- Holds a rope loop at each end of a hoist's spreader bar, from which a robot hangs by two slings.
- The bar's end is level steel tube, 32 mm across. The hook hangs under it, 33 mm in from the tube's end; a plug stands 4 mm out of that end.
- The rope is 5 mm thick. It must go on by hand, and stay on when the sling falls slack.
- Load: 735 N downward on each hook, with the sling leaning up to 25° toward the bar's middle, which makes 811 N along the rope.
- 200 a year; dry rooms.

A rope wants a round, smooth seat, which bent rod gives without any machining. The hook is a U of 12 mm S355 rod, welded by its stem to the underside of the bar.

The bend has a radius of 30 mm. Its free leg therefore comes up beyond the end of the bar, and ends 8 mm above the bar's underside. Between leg and plug is a gap of about 17 mm: the rope slips through by hand, but a slack loop has to be lifted over the tip to escape.

The leaning pull passes 32 mm from the stem's root, so 811 N makes 26 N m there. That is 154 MPa in 12 mm rod, less than half the yield stress. Rod of 10 mm would see 266 MPa, too near the limit for a lifting part.

The model, in build123d:

```python
"""Spreader hook. The origin is the stem's root, at the bar's underside; x points down, and z outward past the bar's end."""

import math
from functools import cache
from build123d import *

HOOK_D = 12
HOOK_R = 30
HOOK_RUNS = (12, 20)


def bent(d, wall, *moves):
    """A rod or tube that starts along x and bends in the x-z plane: a number is a straight, a pair (angle, radius) a bend toward +z."""
    at, heading, edges = Vector(0, 0, 0), 0.0, []
    way = lambda a: Vector(math.cos(a), 0, math.sin(a))
    for move in moves:
        if isinstance(move, tuple):
            turn, inward = math.radians(move[0]), math.copysign(math.pi / 2, move[0])
            on = lambda a, centre=at + way(heading + inward) * move[1]: centre - way(a + inward) * move[1]
            edges.append(Edge.make_three_point_arc(at, on(heading + turn / 2), on(heading + turn)))
            heading += turn
        else:
            edges.append(Edge.make_line(at, at + way(heading) * move))
        at = edges[-1] @ 1
    ring = Face(Wire.make_circle(d / 2, Plane.YZ), [Wire.make_circle(d / 2 - wall, Plane.YZ)] if wall else [])
    add(Solid.sweep(ring, Wire(edges)))


HOOK_PATH = (HOOK_RUNS[0], (180, HOOK_R), HOOK_RUNS[1])


@cache
def make_spreader_hook():
    with BuildPart() as hook:
        bent(HOOK_D, 0, *HOOK_PATH)
    return hook.part


result = make_spreader_hook()
```
